Pill bottles on a small rover are weighed to tell whether they have been taken. This part passes their weight to a force sensor.

- Datum: z 0 at the top of the sensor's pad, which is 8 mm across and stuck to this part.
- It lies in a round cup with a 47 mm bore. The cup's floor is at z -0.4 and its rim at z 15.2.
- It must never bind in the bore.
- Bottles of 38 to 46 mm stand 9 mm below the rim. Vials up to 27 mm must stand upright too, and be weighed as well.
- A bottle weighs up to 0.25 kg; a hand may press with 10 N. The sensor reads to 10 N, so the part's own weight should hardly count.
- Make one a year.

Two kinds of bottle need two seats on one moving part: a ledge for the wide ones and a well for vials. It is a simple disc, printed solid in PLA with its underside on the bed. It weighs about 9 g, under 0.1 N.

The outside is 46.2 mm, which leaves 0.4 mm all round in the bore, and the lower edge has a 0.5 mm chamfer. The height of 6.2 mm puts the ledge 9 mm below the rim.

The well is 28 mm wide and 4.6 mm deep. A 38 mm bottle pushed against the bore's side still overlaps the well's far edge by 0.5 mm, so it can't tip in.

The well's floor is 1.6 mm thick. With 10 N on the ledge, 10 N x 10 mm spread round the pad's 25 mm edge gives 4 N mm per mm, or about 9 MPa, which PLA bears easily.

The part in FreeCAD (millimetres):

```python
"""Platen. The cup's ledge and well. Its underside lies on z = 0, and is stuck to the force sensor's pad."""

import FreeCAD as App
import Part
from FreeCAD import Vector

LEAD_IN = 0.5
CUP_MOUTH_D = 47
CUP_WELL_D = 28
PLATEN_T = 6.2
PLATEN_FLOOR = 1.6
PLATEN_PLAY = 0.8

platen = Part.makeCylinder((CUP_MOUTH_D - PLATEN_PLAY) / 2, PLATEN_T)
platen = platen.makeChamfer(LEAD_IN, [e for e in platen.Edges if e.CenterOfMass.z < 0.01])
well = Part.makeCylinder(CUP_WELL_D / 2, PLATEN_T - PLATEN_FLOOR, Vector(0, 0, PLATEN_FLOOR))
platen = platen.cut(well)

result = platen
Part.show(result)
```
